This shield bolts a small servo motor to its machine and locates the front bearing in both directions; 10,000 are needed a year. Measured back from the mounting face, it meets the machine's 40 mm pilot bore and four M5 bolts on a 63 mm circle at 45°, an optional 28 × 7 shaft seal entering from the front, a 28 × 8 bearing whose front face lies at 8 mm, and a housing that starts at 9 mm with a 47.4 H7 bore to be sealed and M3 threads on a 54 mm circle at 60, 120, 210 and 330°. It carries 4.09 N·m and a 147 N side load acting 10 mm ahead of the face, must stay inside a 65 mm square, and must end before the potted windings at 20.5 mm.

Flange, pilot, bearing hub and spigot belong in one piece, so that the bearing sits true to the machine. At 10,000 a year that means an A380 die casting with turned seats.

The flange is 55 mm square, which leaves about 2 mm of metal outside the bolt holes. The bearing stops against a lip 2 mm thick. Behind it, a 29.4 mm groove takes a circlip, with over 2 mm of hub wall left around it. The seal recess is 8.5 mm deep, so a 7 mm seal sits fully inside.

The 5.5 mm spigot has a groove for a 1.5 mm O-ring, squeezed to 1.2 mm. The M3 heads lie in counterbores 3.8 mm deep, below the mounting face. A ring-shaped pocket between hub and spigot avoids a thick lump that would cast porous, and four ribs bridge it. The hub ends at 19.5 mm, 1 mm short of the potted windings.

The part in CadQuery (millimetres):

```python
"""Front shield."""

import math
import cadquery as cq

FLANGE, FLANGE_T, FLANGE_R, EDGE_BREAK = 55, 9, 5, 0.3
BOLT_CIRCLE, BOLT_HOLE, BOLT_ANGLES = 63, 5.8, (45, 135, 225, 315)
PILOT_D, PILOT_H = 40, 2.5
SEAL_D, SEAL_FLOOR_AT, SEAL_EDGE, LIP_D = 28, 6, 0.7, 25  # room for the optional shaft seal; one of 12 x 28 x 7 fits
PORT_CIRCLE = 54
FRONT_PORTS, COVER_PORTS = (60, 120, 210, 330), (30, 150, 240, 300)
FRONT_SINK = (6, 3.8)  # counterbores: across, deep
CLEARANCE = {2.5: 2.9, 3: 3.4}
LEAD_IN = 0.5
SMALL_SEAT = 47.4
SPIGOT_PLAY = 0.02
GROOVE_W = 2
GROOVE_DEPTH = 1.2
GROOVE_FROM_FACE = 1.2
FRONT_SPIGOT = 5.5
STOCK, DRAFT, CORE_DRAFT, CAST_R, ROOT_R = 0.5, 1, 3, 0.8, 0.6
WEB = 3
FRONT_HUB_D, FRONT_HUB_END_AT, SPIGOT_INSIDE, FRONT_RIBS, PIN_D = 33.6, 19.5, 42.4, 4, 3.2
FRONT_BEARING, FRONT_BEARING_AT = (12, 28, 8, 17.1), 8
SEAT_OVER = 0.01  # the bearing seat's play on the diameter, within H6
BORE_CLIP_GROOVE = (29.4, 1.3)


def polar(radius, angle):
    return radius * math.cos(math.radians(angle)), radius * math.sin(math.radians(angle))


def on_circle(diameter, angles, z=0):
    return [(*polar(diameter / 2, angle), z) for angle in angles]


def lean(height, draft):
    return height * math.tan(math.radians(draft))


def revolved(corners):
    """Half a section, (radius, z), or (radius, z, rounding) where the corner is rounded, revolved about z."""
    points = [corner[:2] for corner in corners]
    profile = cq.Sketch().polygon([*points, points[0]])
    for r, z, *rounding in corners:
        if rounding:
            profile = profile.reset().vertices(cq.selectors.NearestToPointSelector((r, z, 0))).fillet(rounding[0])
    return cq.Workplane("XZ").placeSketch(profile.reset()).revolve(360, (0, 0, 0), (0, 1, 0))


def spigot_profile(seat, length):
    """A turned spigot from its root to its end, as (radius, distance from the face): land, O-ring groove, land, lead-in."""
    r, floor = (seat - SPIGOT_PLAY) / 2, seat / 2 - GROOVE_DEPTH
    near, far = GROOVE_FROM_FACE, GROOVE_FROM_FACE + GROOVE_W
    return [(r, 0), (r, near), (floor, near), (floor, far), (r, far), (r, length - LEAD_IN), (r - LEAD_IN, length)]


def raw_spigot(seat, face, end):
    """A spigot as cast, from its end to its rounded root on the face."""
    root = seat / 2 + STOCK + lean(abs(end - face), CORE_DRAFT)
    return [(seat / 2 + STOCK, end), (root, face, ROOT_R), (root + ROOT_R, face)]


def front_shield_casting():
    """As it leaves the die; z = 0 is the mounting face, and the die parts at the flange's raw rear face."""
    back, hub_end, spigot_end = FLANGE_T + STOCK, FRONT_HUB_END_AT + STOCK, FLANGE_T + FRONT_SPIGOT + STOCK
    hub, nose = FRONT_HUB_D / 2, -PILOT_H - STOCK
    flange = cq.Sketch().rect(FLANGE, FLANGE).vertices().fillet(FLANGE_R).reset()
    casting = (
        cq.Workplane(cq.Plane((0, 0, back), (1, 0, 0), (0, 0, -1)))
        .placeSketch(flange)
        .extrude(back + STOCK, taper=DRAFT)
        .union(revolved([(0, nose), *raw_spigot(PILOT_D, -STOCK, nose), *raw_spigot(SMALL_SEAT, back, spigot_end)[::-1],
                         (hub + lean(hub_end - spigot_end, CORE_DRAFT), spigot_end), (hub, hub_end), (0, hub_end)]))
    )
    for core in front_shield_cores():
        casting = casting.cut(core)
    return casting


def front_shield_cores():
    """What the die leaves open from the front (the seal recess), and from the rear (bearing seat, ribbed pocket and bolt holes)."""
    nose, hub_end, spigot_end, floor = -PILOT_H - STOCK, FRONT_HUB_END_AT + STOCK, FLANGE_T + FRONT_SPIGOT + STOCK, FRONT_BEARING_AT + STOCK
    recess, seat, bolt = SEAL_D / 2 - 0.6 * STOCK, FRONT_BEARING[1] / 2 - 0.6 * STOCK, BOLT_HOLE / 2 - 0.5 * STOCK
    lip, hub, rim = LIP_D / 2 - STOCK, FRONT_HUB_D / 2, SPIGOT_INSIDE / 2
    front = revolved([(0, nose), (recess, nose), (recess - lean(SEAL_FLOOR_AT - nose, CORE_DRAFT), SEAL_FLOOR_AT - STOCK, ROOT_R), (lip, SEAL_FLOOR_AT - STOCK),
                      (lip - lean(WEB, 2 * CORE_DRAFT), floor), (0, floor)])

    pocket = revolved([(hub + lean(hub_end - spigot_end, CORE_DRAFT), spigot_end), (hub + lean(hub_end - WEB, CORE_DRAFT), WEB, CAST_R),
                       (rim - lean(spigot_end - WEB, CORE_DRAFT), WEB, CAST_R), (rim, spigot_end)])
    ribs = (
        cq.Workplane("XY", origin=(0, 0, WEB))
        .polarArray((hub + rim) / 2, 0, 360, FRONT_RIBS)
        .rect(rim - hub + 1, WEB)
        .extrude(FLANGE_T - WEB, taper=CORE_DRAFT)
    )
    # the ribs' flanks are rounded all round but along their tops
    pocket = (
        pocket.cut(ribs)
        .faces("%PLANE and (not |Z)")
        .edges()
        .filter(lambda edge: edge.Center().z < FLANGE_T - 0.01)
        .fillet(ROOT_R)
    )
    bearing = revolved([(0, floor), (seat - lean(hub_end - floor, CORE_DRAFT), floor, ROOT_R), (seat, hub_end), (0, hub_end)])
    bolt_h, pin_h = FLANGE_T + 2 * STOCK, FLANGE_T + STOCK - WEB
    bolts = (
        cq.Workplane("XY")
        .pushPoints(on_circle(BOLT_CIRCLE, BOLT_ANGLES, -STOCK))
        .eachpoint(cq.Solid.makeCone(bolt - lean(bolt_h, CORE_DRAFT), bolt, bolt_h), True)
    )
    # leads for the four screws' holes, and four blind ones that the housing covers
    pins = (
        cq.Workplane("XY")
        .pushPoints(on_circle(PORT_CIRCLE, FRONT_PORTS + COVER_PORTS, WEB))
        .eachpoint(cq.Solid.makeCone(PIN_D / 2 - lean(pin_h, CORE_DRAFT), PIN_D / 2, pin_h), True)
    )
    return front, pocket, bearing, bolts, pins


seat, clip_at, spigot_end = (FRONT_BEARING[1] + SEAT_OVER) / 2, FRONT_BEARING_AT + FRONT_BEARING[2], FLANGE_T + FRONT_SPIGOT
clip, clip_end = BORE_CLIP_GROOVE[0] / 2, clip_at + BORE_CLIP_GROOVE[1]

# face, pilot and seal recess
front_turning = revolved([(FLANGE, 0), (PILOT_D / 2, 0), (PILOT_D / 2, LEAD_IN - PILOT_H), (PILOT_D / 2 - LEAD_IN, -PILOT_H), (SEAL_D / 2 + SEAL_EDGE, -PILOT_H),
                          (SEAL_D / 2, SEAL_EDGE - PILOT_H), (SEAL_D / 2, SEAL_FLOOR_AT), (LIP_D / 2, SEAL_FLOOR_AT), (LIP_D / 2, FRONT_BEARING_AT), (0, FRONT_BEARING_AT),
                          (0, -FLANGE_T), (FLANGE, -FLANGE_T)])
# spigot and bearing seat
rear_turning = revolved([(FLANGE, FLANGE_T), *[(r, FLANGE_T + z) for r, z in spigot_profile(SMALL_SEAT, FRONT_SPIGOT)], (SPIGOT_INSIDE / 2 - 1, spigot_end),
                         (SPIGOT_INSIDE / 2 - 1, FRONT_HUB_END_AT), (seat + LEAD_IN, FRONT_HUB_END_AT), (seat, FRONT_HUB_END_AT - LEAD_IN), (seat, clip_end), (clip, clip_end),
                         (clip, clip_at), (seat, clip_at), (seat, FRONT_BEARING_AT), (0, FRONT_BEARING_AT), (0, FLANGE), (FLANGE, FLANGE)])

shield = front_shield_casting().cut(front_turning).cut(rear_turning)
shield = (
    shield.faces("|Z")
    .filter(lambda face: abs(face.Center().z) < 0.1)
    .map(lambda face: face.outerWire())
    .edges()
    .chamfer(EDGE_BREAK)
)
shield = (
    shield.copyWorkplane(cq.Workplane("XY"))
    .pushPoints(on_circle(BOLT_CIRCLE, BOLT_ANGLES))
    .circle(BOLT_HOLE / 2)
    .cutBlind(FLANGE_T)
    .pushPoints(on_circle(PORT_CIRCLE, FRONT_PORTS))
    .circle(CLEARANCE[3] / 2)
    .cutBlind(FLANGE_T)
    .pushPoints(on_circle(PORT_CIRCLE, FRONT_PORTS))
    .circle(FRONT_SINK[0] / 2)
    .cutBlind(FRONT_SINK[1])
)

result = shield
```
